A 9 g servo tilts a small camera turret through its one-arm nylon horn, and the arm has to be held fast against a flat cheek of the turret's frame. Seen from the servo's axis, the arm is 1.5 thick and tapers from the 7 mm hub to a 4 mm round tip centred 12 out. The cheek has two M3 clearance holes 12.5 out along the arm and 6 to either side of it. The servo's case faces the cheek 8.4 away, with a round boss of radius 6 about the axis and a smaller one, 5.6 across, centred 6 below it. The arm points forward and is level when the turret is; the turret tilts from 10 degrees down to 25 up. The frame's plate starts 7.6 above the axis, and the block goes in from above through a window in it, 11 wide along the arm and centred on the screws. At stall the servo gives 0.16 N m, so the arm pushes with about 13 N at the screws. There must be no backlash, or the picture shakes. Make 50 a year.

Backlash goes only if the arm itself is squeezed. The groove that takes it is therefore 1.2 deep for an arm 1.5 thick: the screws pinch the nylon, and a gap of 0.3 stays between block and cheek. The groove follows the arm's taper with 0.1 a side. With that play it only catches an arm that slips; what holds the arm sideways is friction on the cheek. At a coefficient of 0.2, 13 N takes 65 N of clamping, or 33 N a screw, which an M3 gives with ease.

The block is 10 x 21 and 4.8 thick. That leaves over 3 mm to the servo's case, and its near edge, 7.5 from the axis, passes both bosses at every tilt: the smaller one reaches at most 3.8 toward it. The block's upper end stands in the plate's window with 0.5 to spare on each side. Two hexagon pockets, 3 deep, hold the nuts from behind, since no spanner fits in that space; 1.8 mm remains under each nut.

It is printed in PLA, solid, because all of it lies under clamping load. The groove faces up for a true shape, and stepped ceilings let the printer bridge the nut pockets.

The model, in FreeCAD:

```python
"""Horn restraint. Its groove takes the horn's arm and is shallower than the arm is thick.
The servo's axis is the y axis; the arm runs toward -x, and the cheek's face lies at y = 19.6. The groove faces +y, which is up on the printer."""

import math

import FreeCAD as App
import Part
from FreeCAD import Vector

M3_HOLE = 3.4
NUT_POCKET = 5.7
FIT = 0.2
LAYER = 0.2
HORN_TOP = 15.2
HORN_T = 1.5
HORN_HUB_D = 7
HORN_TIP_D = 4
HORN_ARM = 12
TILT_SERVO_Y = 4.4
HORN_Y = TILT_SERVO_Y + HORN_TOP
CLAMP_X, CLAMP_Z, CLAMP_T, CLAMP_W, CLAMP_GAP, CLAMP_POCKET = -12.5, 6, 4.8, 10, 0.3, 3
Y = Vector(0, 1, 0)


def hexagon(point, flats):
    """A hexagon with its corners along x."""
    r = flats / 2 / math.cos(math.radians(30))
    corners = [point + Vector(r * math.cos(math.radians(a)), 0, r * math.sin(math.radians(a)))
               for a in range(0, 360, 60)]
    return Part.Face(Part.makePolygon(corners + corners[:1]))


def nut_pocket(point, depth):
    """Room for an M3 nut that goes in along the screw; point is on the face that it bears on."""
    return hexagon(point, NUT_POCKET).extrude(Y * -depth)


def bridge(point, span, hole=M3_HOLE):
    """Two steps, a layer high each, in the ceiling of a pocket: the printer bridges them round the hole."""
    return [
        Part.makeBox(hole, LAYER, span, point - Vector(hole / 2, 0, span / 2)),
        Part.makeBox(hole, 2 * LAYER, hole, point - Vector(hole / 2, 0, hole / 2)),
    ]


def horn_outline(y, grow=0):
    """The horn's arm, from the servo's axis to its round tip."""
    tip, root = HORN_TIP_D / 2 + grow, HORN_HUB_D / 2 - 0.6 + grow
    a, b = Vector(0, y, -root), Vector(-HORN_ARM, y, -tip)
    c, d = Vector(-HORN_ARM, y, tip), Vector(0, y, root)
    end = Part.Arc(b, Vector(-HORN_ARM - tip, y, 0), c)
    return Part.Face(Part.Wire([
        Part.makeLine(a, b),
        end.toShape(),
        Part.makeLine(c, d),
        Part.makeLine(d, a),
    ]))


CLAMP_Y = HORN_Y - CLAMP_GAP - CLAMP_T
CLAMP_NUTS = [Vector(CLAMP_X, CLAMP_Y + CLAMP_POCKET, s * CLAMP_Z) for s in (-1, 1)]

length = 2 * CLAMP_Z + 9
restraint = Part.makeBox(CLAMP_W, CLAMP_T, length, Vector(CLAMP_X - CLAMP_W / 2, CLAMP_Y, -length / 2))
restraint = restraint.makeFillet(2, [e for e in restraint.Edges if abs(e.Length - CLAMP_T) < 1e-6])

cuts = [horn_outline(HORN_Y - HORN_T, FIT / 2).extrude(Y * HORN_T)]
for point in CLAMP_NUTS:
    cuts.append(nut_pocket(point, CLAMP_POCKET))
    cuts.append(Part.makeCylinder(M3_HOLE / 2, CLAMP_T, point, Y))
    cuts.extend(bridge(point, NUT_POCKET))

for tool in cuts:
    restraint = restraint.cut(tool).removeSplitter()

result = restraint
Part.show(result)
```
